A processor in a small vented camera housing gives off 0.6 W, and this part carries that heat toward the vents. Take the point midway between two board screws as datum, on the board's back face. The screws, 1.7 mm, stand 4.45 mm to each side; the processor, 9 x 9 mm and 0.9 mm high, is centred 16.4 mm below. A thermal pad of the same outline, 1 mm thick and 3 W/mK, lies on it and wants 0.2 mm of squeeze. The vents are in the housing's rear wall, about 22 mm behind the board, and the free space is 28 mm wide. We need 50,000 a year.

The heat has to go from a small chip to moving air, so I use a bent strip of 0.8 mm aluminium, 5052-H32. It conducts well and bends without cracking. A progressive die makes it complete.

- **Over the chip:** the strip stands 0.9 + 1 - 0.2 = 1.7 mm off the board, which sets the pad's squeeze. The pad then costs 0.0008 / (3 x 0.000081) x 0.6 = 2 K.
- **To the screws:** a 30° joggle brings the strip up to the board, where two 2 mm holes take the board's own screws. No extra fixing is needed.
- **To the air:** beyond the screws it turns 90° and reaches 18.5 mm behind the board, close to the vents.

It is 22 mm wide. The bends have an inside radius equal to the sheet's thickness and stay more than 1.5 mm from the holes.

CAD program (CadQuery, mm):

```python
"""Heat spreader. The datum between the board screws lies at (0, 3.4, 8); y points up, z from the vents toward the board."""

from math import radians, tan
import cadquery as cq

CLEAR_D = 2
KEY_PITCH = 8.9
BOARD_Z = 8
BOARD_SCREWS = [(s * KEY_PITCH / 2, 3.4) for s in (-1, 1)]  # they also hold the heat spreader
CHIP = (9, 9, 0.9)
GAP_PAD_T = 1
GAP_PAD_SQUEEZE = 0.2
SPREADER_W, SPREADER_T, SPREADER_YS, SPREADER_END, JOGGLE = 22, 0.8, (-18, -2.6, 7.4), -10.5, 30
SPREADER_STEP = CHIP[2] + GAP_PAD_T - GAP_PAD_SQUEEZE


def spreader_corners():
    """The middle of the sheet, as (y, z): over the processor, up to the board for the screws, then back toward the vents."""
    (start, knee, end), z = SPREADER_YS, BOARD_Z - SPREADER_T / 2
    return [(start, z - SPREADER_STEP), (knee, z - SPREADER_STEP), (knee + SPREADER_STEP / tan(radians(JOGGLE)), z), (end, z), (end, SPREADER_END)]


def edges_at(points):
    """A filter for the edges across the sheet that pass through these (y, z) points."""
    return lambda e: any((e.Center() - cq.Vector(0, y, z)).Length < 1e-3 for y, z in points)


# Half the sheet's thickness to each side of its middle, mitred at the bends
half = SPREADER_T / 2
mitre = half * tan(radians(JOGGLE / 2))
offsets = [(0, half), (-mitre, half), (-mitre, half), (half, half), (half, 0)]
upper = [(y + dy, z + dz) for (y, z), (dy, dz) in zip(spreader_corners(), offsets)]
lower = [(y - dy, z - dz) for (y, z), (dy, dz) in zip(spreader_corners(), offsets)]

result = (
    cq.Workplane("YZ")
    .polyline(upper + lower[::-1])
    .close()
    .extrude(SPREADER_W / 2, both=True)
    # inside of the bends
    .edges("|X")
    .filter(edges_at([upper[1], lower[2], lower[3]]))
    .fillet(1.5 * SPREADER_T - half)
    # outside of the bends
    .edges("|X")
    .filter(edges_at([lower[1], upper[2], upper[3]]))
    .fillet(1.5 * SPREADER_T + half)
    # screw holes
    .copyWorkplane(cq.Workplane("XY", origin=(0, 0, BOARD_Z)))
    .pushPoints(BOARD_SCREWS)
    .hole(CLEAR_D, SPREADER_T)
)
```
